A toy quadcopter's rotor is driven by a brass pinion of 10 teeth, module 0.5, shifted outward by 0.4 modules, at 16.75 mm from the rotor shaft. Design the wheel that gives a reduction of 5.7 and turns the shaft with up to 0.05 N m at 5,000 rpm, outdoors and without regular greasing.
The shaft is 4 mm thick with a flat 1.6 mm from its axis. The flat starts at a shoulder, our datum, and runs upward. The pinion's teeth reach from 0.6 below it to 4 above. A ball bearing's top face lies 2.1 below; its inner ring is 5.6 mm across and its outer ring begins at 7.4 mm. The propeller hub starts 14.4 above, and just below that the shaft passes a 9 mm hole in a cover. A fixed boss stands 15.5 mm from the axis. Yearly need: 200,000.

A ratio of 5.7 on 10 teeth means 57 teeth. They are shifted inward by 0.4 modules to keep the centre distance, and thinned by 0.12 mm for backlash. The wheel is 29.1 mm across, clear of the boss. Acetal runs dry on brass, and moulding gives teeth, hub and holes in one shot.

The face is 3.4 mm wide and stays within the pinion's teeth. Tooth load is 0.05/0.01425 = 3.5 N. The inward shift and the thinning leave each tooth 0.89 mm thick at its root and 1.125 mm high, so with the load at its tip, root stress is about 6 × 3.5 × 1.125/(3.4 × 0.89²) = 9 MPa, still low for acetal. I can therefore thin the web to 1.2 mm and put six 5.2 mm holes in it.

The bore grips the shaft with 0.06 mm of interference over 2.9 mm, and is eased above that so the wheel presses on easily. Where its round part turns into the flatted part, it stands on the shaft's shoulder. Below, the hub tapers to 6.2 mm and touches only the bearing's inner ring. A 7 mm sleeve ends 0.4 mm short of the propeller.

CAD program (build123d, mm):

```python
"""Main gear."""

import math
from build123d import *

DRAFT = 0.7
MODULE = 0.5
GEAR_TEETH = 57
SHIFT = 0.4
BACKLASH = 0.12
HOLDER_TOP = 13.5
INNER_RING = 5.6
SHAFT_D = 4
SHAFT_FLAT = 1.6
GEAR_Z, GEAR_FACE, GEAR_WEB, GEAR_GRIP, SLEEVE_D, SLEEVE_TOP = 15.6, 3.4, 1.2, 2.9, 7, 29.6


def tan(degrees):
    return math.tan(math.radians(degrees))


def post(x, y, d, root, tip, draft=DRAFT):
    """A round post or core pin along z, d across at its tip."""
    high = abs(tip - root)
    plane = Plane((x, y, root), x_dir=(1, 0, 0), z_dir=(0, 0, tip - root))
    return Solid.make_cone(d / 2 + high * tan(draft), d / 2, high, plane) if draft else Solid.make_cylinder(d / 2, high, plane)


def pad(x, y, long, wide, r, root, tip, draft=DRAFT):
    """A rib, pad or pocket along z, long by wide at its tip, with corners of radius r."""
    grow = abs(tip - root) * tan(draft)
    long, wide, radius = long + 2 * grow, wide + 2 * grow, r + grow
    with BuildPart() as part:
        with BuildSketch(Plane((x, y, root))):
            if 2 * radius > min(long, wide) - 1e-6:
                SlotOverall(max(long, wide), min(long, wide), rotation=90 * (wide > long))
            elif r:
                RectangleRounded(long, wide, radius)
            else:
                Rectangle(long, wide)
        face, way = part.pending_faces[0], Vector(0, 0, tip - root)
        add(Solid.extrude_taper(face if tip > root else -face, way, draft) if draft else Solid.extrude(face, way))
    return part.part.solid()


def turned(corners):
    """A body of revolution about z through (radius, height) corners."""
    return Solid.revolve(Face(Wire.make_polygon([(r, 0, z) for r, z in corners])), 360, Axis.Z)


def teeth(count, shift, thinner):
    """The outline of an involute spur gear, with a tooth on +x."""
    pitch = MODULE * count / 2
    base, tip, root = pitch * math.cos(math.radians(20)), pitch + MODULE * (1 + shift), pitch - MODULE * (1.25 - shift)
    involute = lambda r: math.tan(math.acos(min(base / r, 1))) - math.acos(min(base / r, 1))
    half = lambda r: math.degrees((MODULE * (math.pi / 2 + 2 * shift * tan(20)) - thinner) / (2 * pitch) + involute(pitch) - involute(r))
    at = lambda r, angle: Vector(r, 0).rotate(Axis.Z, angle)
    start, step, edges = max(base, root), 360 / count, []
    flank = (start, (start + tip) / 2, tip)
    for k in range(count):
        for side in (-1, 1):
            edges.append(Edge.make_three_point_arc(*(at(r, k * step + side * half(r)) for r in flank)))
            if root < base:
                edges.append(Edge.make_line(*(at(r, k * step + side * half(base)) for r in (root, base))))
        edges.append(Edge.make_line(at(tip, k * step - half(tip)), at(tip, k * step + half(tip))))
        edges.append(Edge.make_line(at(root, k * step + half(start)), at(root, (k + 1) * step - half(start))))
    return Face(Wire(edges))


def flatted_bore(root, tip, play, draft):
    """A hole that takes the rotor shaft, with its flat."""
    size = SHAFT_D + play
    return (post(0, 0, size, root, tip, draft) & pad(SHAFT_FLAT - SHAFT_D, 0, 2 * SHAFT_D + play, 2 * size, 0, root, tip, draft)).solid()


rim_in = MODULE * GEAR_TEETH / 2 - 2.4
web = (GEAR_FACE - GEAR_WEB) / 2
with BuildPart() as gear:
    extrude(teeth(GEAR_TEETH, -SHIFT, BACKLASH), amount=GEAR_FACE, dir=(0, 0, 1))
    add([post(0, 0, 2 * rim_in, 0, web, 3), post(0, 0, 2 * rim_in, GEAR_FACE, GEAR_FACE - web, 3)], mode=Mode.SUBTRACT)
    add([post(0, 0, SLEEVE_D, web, SLEEVE_TOP - GEAR_Z), turned([(0, HOLDER_TOP - GEAR_Z), (INNER_RING / 2 + 0.3, HOLDER_TOP - GEAR_Z), (SLEEVE_D / 2 + 0.1, -1), (SLEEVE_D / 2 + 0.2, web), (0, web)])])
    with PolarLocations(7.8, 6):
        Hole(2.6)
    # tight on the shaft within the wheel, and eased above it
    add([post(0, 0, SHAFT_D - 0.06, HOLDER_TOP - GEAR_Z, 0, 2), flatted_bore(0, GEAR_GRIP, -0.06, 0), flatted_bore(SLEEVE_TOP - GEAR_Z + 1, GEAR_GRIP, 0.02, 0.6)], mode=Mode.SUBTRACT)
    add(post(0, 0, SHAFT_D - 0.2, HOLDER_TOP - GEAR_Z, HOLDER_TOP - GEAR_Z + 0.3, 45), mode=Mode.SUBTRACT)

result = gear.part
```
